- Torso-side half of a toy robot's hollow right leg; 100,000 a year.
- Datum: x from the seam towards the torso, y back, z above the floor; hip z 74, ankle z 25. Sizes in mm.
- Hip drive: a rocker's face at x 6.2, with a spigot 6 across. From inside, a cap 13.2 across presses an O-ring, 8.5 × 1.8, on the leg at x 3.8; it slips at 0.2 N·m.
- A steel pin, 3 across, carried in the torso, crosses the wall 11 behind and 4.5 above the hip. The leg swings ±10° and should stop on it before 11°. Inside the leg the pin holds the head of a link, 5.6 across, at x −2.8 to 3.2; the link runs down to the foot.
- Foot: trunnion 6.4 across, x 21.4–23.3; rocks ±10°. Glued disc over it: 20 across, seat at x 23.4 leaning 7°, 2 mm pegs at y ±7.6.
- Outer half: boss ends 4.9 across and 1 long at (y −15.3, z 39) and (15.3, 43.2), for 2.6 screws from this side; a 2.2 screw arrives at (−12.2, 76.3).
- Two 1 mm wires enter at the thigh's top.

The thigh faces the torso closely, so it is flat on that side, with a 3 mm rounded edge. Its wall is generally 1.6 mm, but round the hip it thickens to a 2.4 mm pad. The pad gives the O-ring a flat seat at x 3.8 and the 6 mm spigot a 6.1 mm bore to turn in when the ring slips.

The pin passes through a curved slot, 3.3 mm wide, at 11.9 mm from the hip. Its ends meet the pin at about 10.7°, just past the normal swing. A child's push lands there, so the slot's rim is 2.4 mm thick too.

The shin carries a 6.52 mm bore for the trunnion. Sockets take the outer half's boss ends, and the screw heads lie in deep wells. A pilot boss takes the thigh screw. A notch in the seam, 3.5 mm wide, lets the wires be laid in before the leg is closed. ABS, moulded and parted on the seam, suits all of this.

The model, in build123d:

```python
"""Right leg inner."""

import functools
import math
from bisect import bisect
from itertools import accumulate
from build123d import *

THIN = 1.6  # limbs, lenses and ribs
DRAFT, RIB_DRAFT = 0.7, 0.6
RELIEF, BEVEL = 0.6, 1  # depth of panel lines and height of raised panels; width of their edges
FIT = 0.1  # gap at each face of a trapped piece
SNUG = 0.12  # play on the diameter of the ankle's bearing, which holds the robot upright
LEAD_IN = 0.3  # chamfer on pegs and bores
PILOT, CLEAR, BOSS_D, WELL_D, TUBE_D = 2.1, 2.9, 5.2, 5.6, 8.4
SPIGOT = 1  # a boss enters the other half so far
SEAT = SPIGOT + THIN  # from the seam to the screw's head
SMALL_L = 6.5
SMALL_PILOT = 1.75
SMALL_CLEAR = 2.4
PEG_D = 2
HIP_Z = 74
ANKLE_Z = 25
HIP_STOP = 10.7
PIN_D = 3
HIP_SPIGOT = 6
HIP_PAD = 2.4
CAP_D = 13.2
LINK_OFFSET = (11, 4.5)
LINK_X = (-3.2, -0.2)
SPINE_H = 3
LINK_TOP = (LINK_OFFSET[0], HIP_Z + LINK_OFFSET[1])
THIGH_FRONT = [(0, 89), (-10.6, 84.6), (-15, 74), (-13.3, 64), (-8.5, 57), (0, 55)]
THIGH = THIGH_FRONT + [(8.5, 57), (13.8, 64), (16.9, 75.5), (12.3, 85.6)]  # fuller behind, round the link's head
THIGH_PORT = (2.5, 6)  # notch for the wires in the seam, under the torso's flank
THIGH_OUT, THIGH_IN, THIGH_EDGE = 14.3, 6.2, 3
KNEE = [(0, 66), (8, 65), (12.7, 61.7), (14, 57), (13, 51), (8, 47), (0, 46)]
KNEE_OUT, KNEE_IN = 13.6, 13.3
SHIN = [(11.5, -22.5, 27, 24.7), (22.5, -22.3, 26.5, 24.3), (33.5, -21, 24.5, 22.6), (44.5, -17.8, 19.5, 19.1), (55.5, -12.3, 12.3, 12.2)]  # z, front, back, half width
SHIN_FULL = 3.1
ARCH = [(0, 30.4), (11.2, 30), (11.8, 28.4), (16.5, 27.2), (20, 24.8), (21.8, 20.4), (22.3, 9)]  # (x, z)
TOE_CUT = [(-30, 9), (-8.5, 9), (-10, 16), (-12.5, 22.5), (-30, 22.5)]
HEEL_CUT = [(10.5, 9), (11.3, 23), (12.5, 28.5), (15, 31.8), (20.5, 36.2), (35, 38.5), (35, 9)]
SHIN_PANEL = [(13, 26), (10.3, 40), (8, 44), (4.5, 45.8), (0, 46.2)]  # (x, z)
KNEE_PAD = [(4.5, 52.8), (3.3, 58)]  # (x, z)
SHIN_STRIPE = [(-3.5, 48.5), (-7, 44), (-8.5, 38.5)]
THIGH_SCREW, THIGH_WELL_D, THIGH_SEAT = (-12.2, 76.3), 6.6, 2
SHIN_SCREWS = [(-15.3, 39), (15.3, 43.2)]  # (y, z), the front one first
DISC_R = 10
DISC_X = 23.4
DISC_TILT = 7
DISC_PEG_Y = 7.6
TRUNNION_D = 6.4
TRUNNION_X = (21.4, 23.3)
FRONT = Plane.XZ
SIDE = Plane.YZ


def both(half):
    """A symmetric outline from its right half."""
    return [*half, *((-x, y) for x, y in reversed(half) if x)]


def flipped(points):
    return [(-x, y) for x, y in reversed(points)]


def swell(n, wide, high, steps, lean):
    """Even steps along a quarter of a superellipse of fullness n, from its foot to its crown, as shares of its width and height; it leans in from the foot, for draft."""
    turns = [k * math.pi / 400 for k in range(201)]
    fine = [(math.cos(t) ** (2 / n) * (1 - math.tan(math.radians(lean)) * high / wide * math.sin(t) ** (2 / n)), math.sin(t) ** (2 / n)) for t in turns]
    run = [0, *accumulate(math.hypot((b[0] - a[0]) * wide, (b[1] - a[1]) * high) for a, b in zip(fine, fine[1:]))]
    spots = [(bisect(run, s := run[-1] * k / steps) - 1, s) for k in range(steps)]
    return [tuple(a + (b - a) * (s - run[i]) / (run[i + 1] - run[i]) for a, b in zip(fine[i], fine[i + 1])) for i, s in spots]


def contour(points, inset=0):
    """A closed curve through points, moved inward by inset."""
    curve = Edge.make_spline([Vector(*p) for p in points], periodic=True)
    if not inset:
        return curve
    turn = inset * math.copysign(1, sum(a[0] * b[1] - a[1] * b[0] for a, b in zip(points, points[1:] + points[:1])))
    spots = [k / (2 * len(points)) for k in range(2 * len(points))]
    return Edge.make_spline([curve @ t + Vector(0, 0, turn).cross(curve % t) for t in spots], periodic=True)


def pillow(plane, points, peak, height, n, inset=0, past=0.5):
    """A smooth half body that swells from an outline to its peak, on either side of the plane. With inset: the same under its skin, reaching past the plane."""
    rim, peak, way, high = contour(points, inset), Vector(*peak), math.copysign(1, height), abs(height) - inset
    wide, past = min((Vector(*p) - peak).length for p in points), past * (inset > 0)
    rings = [Wire([rim.scale(s, about=peak).moved(Pos(0, 0, way * (h * (high + past) - past)))]) for s, h in swell(n, wide, high, 10 if n < 4 else 14, 1.5)]
    return Solid.make_loft([plane * ring for ring in rings])


def prism(plane, sketch, start, end, draft=0):
    """A sketch drawn out from start to end along the plane's normal; with draft it grows on its way."""
    with BuildPart() as body:
        with BuildSketch(plane.offset(start)):
            add(sketch)
        extrude(amount=abs(end - start), dir=plane.z_dir * math.copysign(1, end - start), taper=-draft)
    return body.part


def post(plane, at, d, start, end, draft=DRAFT):
    """A boss, pin or hole, d across at start; with draft it grows toward end."""
    base = Plane(plane.from_local_coords((*at, start)), z_dir=plane.z_dir * math.copysign(1, end - start))
    if not draft:
        return Solid.make_cylinder(d / 2, abs(end - start), base)
    return Solid.make_cone(d / 2, d / 2 + abs(end - start) * math.tan(math.radians(draft)), abs(end - start), base)


def peg(plane, at, d, start, end):
    """A pin with a lead-in at its end."""
    long = abs(end - start)
    profile = [(0, 0), (d / 2, 0), (d / 2, long - LEAD_IN), (d / 2 - LEAD_IN, long), (0, long)]
    return Plane(plane.from_local_coords((*at, start)), z_dir=plane.z_dir * math.copysign(1, end - start)) * turned(profile)


def hole(plane, at, d, start, end, draft=0):
    """A hole with a lead-in at its mouth; with draft it narrows toward its end."""
    deep = abs(end - start)
    profile = [(0, -0.2), (d / 2 + LEAD_IN + 0.2, -0.2), (d / 2, LEAD_IN), (d / 2 - deep * math.tan(math.radians(draft)), deep), (0, deep)]
    return Plane(plane.from_local_coords((*at, start)), z_dir=plane.z_dir * math.copysign(1, end - start)) * turned(profile)


def grown(points, grow):
    """A polygon's corners, anticlockwise, with each side moved outward."""
    if sum(a[0] * b[1] - a[1] * b[0] for a, b in zip(points, points[1:] + points[:1])) < 0:
        points = points[::-1]
    corners = [Vector(*p) for p in points]
    normals = [(b - a).normalized().cross(Vector(0, 0, 1)) for a, b in zip(corners, corners[1:] + corners[:1])]
    return [p + (m + n) * (grow / (1 + m.dot(n))) for p, m, n in zip(corners, normals[-1:] + normals, normals)]


def figure(points, grow=0, radius=0, bows=()):
    """A polygon, grown outward, with rounded corners; the points named in bows are the middles of arcs."""
    corners = grown(points, grow)
    bowed = [any((p - Vector(*b)).length < 1e-6 for b in bows) for p in grown(points, 0)]
    edges = []
    for k, p in enumerate(corners):
        after, beyond = (k + 1) % len(corners), (k + 2) % len(corners)
        if not bowed[k]:
            edges.append(Edge.make_three_point_arc(p, corners[after], corners[beyond]) if bowed[after] else Edge.make_line(p, corners[after]))
    with BuildSketch() as outline:
        add(Face(Wire(edges)))
        if radius:
            fillet(outline.vertices(), radius)
    return outline.sketch


def oblong(x0, x1, y0, y1, radius=0):
    return figure([(x0, y0), (x1, y0), (x1, y1), (x0, y1)], radius=radius)


def turned(profile, axis=Axis.Z):
    """A profile of (radius, height) turned about z, or one of (x, radius) about x."""
    with BuildPart() as body:
        with BuildSketch(FRONT):
            add(figure(profile))
        revolve(axis=axis)
    return body.part


def band(points, width):
    """The outline of a strip along a line of points, with pointed ends."""
    path = [Vector(*p) for p in points]
    ways = [(b - a).normalized() for a, b in zip(path, path[1:])]
    sides = [(u + v).cross(Vector(0, 0, width / 2 / (1 + u.dot(v)))) for u, v in zip(ways[:1] + ways, ways + ways[-1:])]
    corners = [path[0] - ways[0] * width / 3, *(p + s for p, s in zip(path, sides)), path[-1] + ways[-1] * width / 3, *(p - s for p, s in zip(path[::-1], sides[::-1]))]
    return [(p.X, p.Y) for p in corners]


def depth(body, plane, at):
    """How far a body, or its mirror image, stands out from the plane at a place."""
    for x in (at[0] + 0.01, -at[0] - 0.01):
        if hits := body.find_intersection_points(Axis(plane.from_local_coords((x, at[1], 0)), plane.z_dir)):
            return max(abs(plane.to_local_coords(point).Z) for point, _ in hits)
    return 0


def bevelled(plane, points, low, high, bevel, way):
    """A polygon's prism, whose sides slope outward by bevel between two skins."""
    def ring(grow, height):
        corners = grown(points, grow)
        sides = [[a + (b - a) * k / 4 for k in range(5)] for a, b in zip(corners, corners[1:] + corners[:1])]
        return Wire([Edge.make_spline([plane.from_local_coords((p.X, p.Y, way * height((p.X, p.Y)))) for p in side], parameters=[0, 1, 2, 3, 4]) for side in sides])

    half = bevel / 2
    return Solid.make_loft([ring(-half, lambda at: -8), ring(-half, lambda at: depth(low, plane, at) - 0.15), ring(half, lambda at: depth(high, plane, at) + 0.15), ring(half, lambda at: 55)], ruled=True)


def sunk(plane, points, skin, way=1):
    """What a recess takes off a skin; skin gives the body at a depth under it."""
    return bevelled(plane, points, skin(RELIEF), skin(0), BEVEL, way) - skin(RELIEF)


def raised(plane, points, skin, way=1):
    """A panel that stands proud of a skin."""
    return bevelled(plane, points, skin(0), skin(-RELIEF), -1.5 * BEVEL, way) & skin(-RELIEF)


def mirrored(piece, plane=SIDE):
    with BuildPart() as other:
        mirror(piece, about=plane)
    return other.part


def well(plane, at, way, seat=SEAT, grow=0, d=WELL_D):
    """The hollow in which a screw's head lies, in the half on that side of the plane."""
    return post(plane, at, d + 2 * grow, way * (seat - grow), way * 45)


def screw_holes(plane, at, way, meet=SPIGOT):
    """The socket for the other half's boss, and the hole for the screw's shank."""
    return [post(plane, at, BOSS_D - 0.3 + 2 * FIT, way * meet, way * (meet - 2 * SPIGOT), 0), post(plane, at, CLEAR, way * (meet - 1), way * (meet + THIN + 1), 0)]


def spigot(plane, at):
    """The end of a boss, which enters the other half."""
    return peg(plane, at, BOSS_D - 0.3, 0.5, -SPIGOT)


def pilot(plane, at, start, end, d=PILOT):
    """A cored hole for a tapping screw."""
    return hole(plane, at, d, start, end, RIB_DRAFT)


@functools.cache
def shin(way, inset=0):
    """Half of the flared shin, lofted through its rows; the room inside runs past both ends."""
    past, rings, quarter = 0.5 * bool(inset), [], swell(SHIN_FULL, 22, 22, 6, 1.5)
    for k, (z, front, back, wide) in enumerate(SHIN):
        under = inset * (1 + 0.01 * k * k)  # the wall leans more toward the knee
        mid, half, high = (front + back) / 2, (back - front) / 2 - under, wide - under + past
        points = [Vector(way * (h * high - past), mid + s * half, z + past * (k - 2) / 2) for s, h in [*quarter, (0, 1), *flipped(quarter)]]
        rings.append(Wire([Edge.make_spline(points, parameters=list(range(len(points)))), Edge.make_line(points[-1], points[0])]))
    return Solid.make_loft(rings)


@functools.cache
def knee(way, inset=0):
    return pillow(SIDE, both(KNEE), (0, 57.5 if way > 0 else 55), KNEE_OUT if way > 0 else -KNEE_IN, 2.6, inset)


def inner_thigh(inset):
    """Flat toward the torso, with a rounded edge."""
    rim = contour(THIGH, inset)
    rings = [rim.moved(Pos(0, 0, 0.5 * (inset > 0))), rim.scale(0.988, about=Vector(0, HIP_Z)).moved(Pos(0, 0, inset - THIGH_IN))]
    with BuildPart() as thigh:
        add(Solid.make_loft([SIDE * Wire([ring]) for ring in rings], ruled=True))
        fillet(thigh.faces().sort_by(Axis.X)[0].edges(), THIGH_EDGE - inset)
    return thigh.part


def disc_seat(way):
    """The plane on which an ankle disc lies; it leans with the shin."""
    tilt = math.radians(DISC_TILT)
    return Plane((way * DISC_X, 0, ANKLE_Z), (0, 1, 0), (way * math.cos(tilt), 0, math.sin(tilt)))


def leg_form(way, inset=0):
    with BuildPart() as body:
        add(shin(way, inset))
        add(knee(way, inset))
        add(pillow(SIDE, THIGH, (0, HIP_Z - 2), THIGH_OUT, 2.5, inset) if way > 0 else inner_thigh(inset))
    return body.part


def leg_notches(way):
    """The hem, cut up over toe and heel so that the foot can rock, and the port for the wires."""
    arch = prism(FRONT, figure(both(ARCH)), 0, 26)
    port = [prism(SIDE, oblong(*THIGH_PORT, HIP_Z + 11, HIP_Z + 17), 1, -2.6)] * (way < 0)
    return [arch, *(prism(SIDE, figure(cut), -way, way * 26, -RIB_DRAFT) for cut in (TOE_CUT, HEEL_CUT)), *port]


def link_arc(width):
    """The path of the link's pin in the thigh, from stop to stop."""
    with BuildSketch() as arc:
        SlotArc(Edge.make_three_point_arc(*(Vector(LINK_OFFSET).rotate(Axis.Z, a) + Vector(0, HIP_Z) for a in (-HIP_STOP + 0.7, 0, HIP_STOP - 0.7))), width)
    return arc.sketch


def leg_shell(way):
    with BuildPart() as room:
        add(leg_form(way, THIN))
        add([post(SIDE, at, BOSS_D if way > 0 else TUBE_D, -way, way * 25) for at in SHIN_SCREWS], mode=Mode.SUBTRACT)
        add(post(SIDE, THIGH_SCREW, THIGH_WELL_D + 2.6 if way > 0 else BOSS_D, -way, way * 15), mode=Mode.SUBTRACT)
        add(post(SIDE, (0, ANKLE_Z), 2 * DISC_R - 1, way * (TRUNNION_X[0] + 0.25), way * 26, 0), mode=Mode.SUBTRACT)
        if way > 0:  # a web from the rear boss to the wall, and a post that keeps the link's pin in the torso
            y, z = SHIN_SCREWS[1]
            add(prism(SIDE, figure(band([(y, z), (y + 5, z + 3)], 3.4)), -1, 25, RIB_DRAFT), mode=Mode.SUBTRACT)
            add(post(SIDE, LINK_TOP, 3, LINK_X[1] + SPINE_H + 0.3, 15), mode=Mode.SUBTRACT)
        else:  # a pad for the clutch ring, and a thick rim where the link's pin stops the leg
            add(prism(SIDE, link_arc(PIN_D + 6) + Pos(0, HIP_Z) * Sketch([Face(Wire.make_circle(CAP_D / 2))]), HIP_PAD - THIGH_IN, -THIGH_IN), mode=Mode.SUBTRACT)
    with BuildPart() as shell:
        add(leg_form(way))
        front = prism(SIDE, oblong(-30, -5, 0, 70), 0, way * 20)
        add([raised(FRONT, both(panel), functools.partial(skin, way)) & front for panel, skin in ((SHIN_PANEL, shin), (KNEE_PAD, knee))])
        add(post(disc_seat(way), (0, 0), 2 * DISC_R - 0.4, -1.5, 0, 0))
        add(post(disc_seat(way), (0, 0), 2 * (DISC_R + FIT), 0, 3, 8), mode=Mode.SUBTRACT)
        if way > 0:
            add(sunk(SIDE, band(SHIN_STRIPE, 2), functools.partial(shin, 1)), mode=Mode.SUBTRACT)
        else:
            add(post(SIDE, THIGH_SCREW, BOSS_D + 0.8, 0, 0.2 - THIGH_IN, -DRAFT))
        add(room.part, mode=Mode.SUBTRACT)
        add(leg_notches(way), mode=Mode.SUBTRACT)
        add(post(SIDE, (0, ANKLE_Z), TRUNNION_D + SNUG, way * 20, way * 26, 0), mode=Mode.SUBTRACT)
        add([post(SIDE, (y, ANKLE_Z), PEG_D + 0.4, way * 20, way * 26, 0) for y in (-DISC_PEG_Y, DISC_PEG_Y)], mode=Mode.SUBTRACT)
        if way > 0:
            add([spigot(SIDE, at) for at in SHIN_SCREWS])
            add([pilot(SIDE, at, -SPIGOT, 11) for at in SHIN_SCREWS], mode=Mode.SUBTRACT)
            add([well(SIDE, THIGH_SCREW, 1, THIGH_SEAT, d=THIGH_WELL_D), post(SIDE, THIGH_SCREW, SMALL_CLEAR, -1, 3, 0)], mode=Mode.SUBTRACT)
        else:
            add(pilot(SIDE, THIGH_SCREW, 0, THIGH_SEAT - SMALL_L - 0.55, SMALL_PILOT), mode=Mode.SUBTRACT)
            for at in SHIN_SCREWS:
                add([well(SIDE, at, -1), *screw_holes(SIDE, at, -1)], mode=Mode.SUBTRACT)
            add([post(SIDE, (0, HIP_Z), HIP_SPIGOT + FIT, -2, -8, 0), prism(SIDE, link_arc(PIN_D + 0.3), -2, -8)], mode=Mode.SUBTRACT)
    return shell.part


@functools.cache
def make_left_leg_inner():
    return leg_shell(-1)


@functools.cache
def make_right_leg_inner():
    return mirrored(make_left_leg_inner())


result = make_right_leg_inner()
```
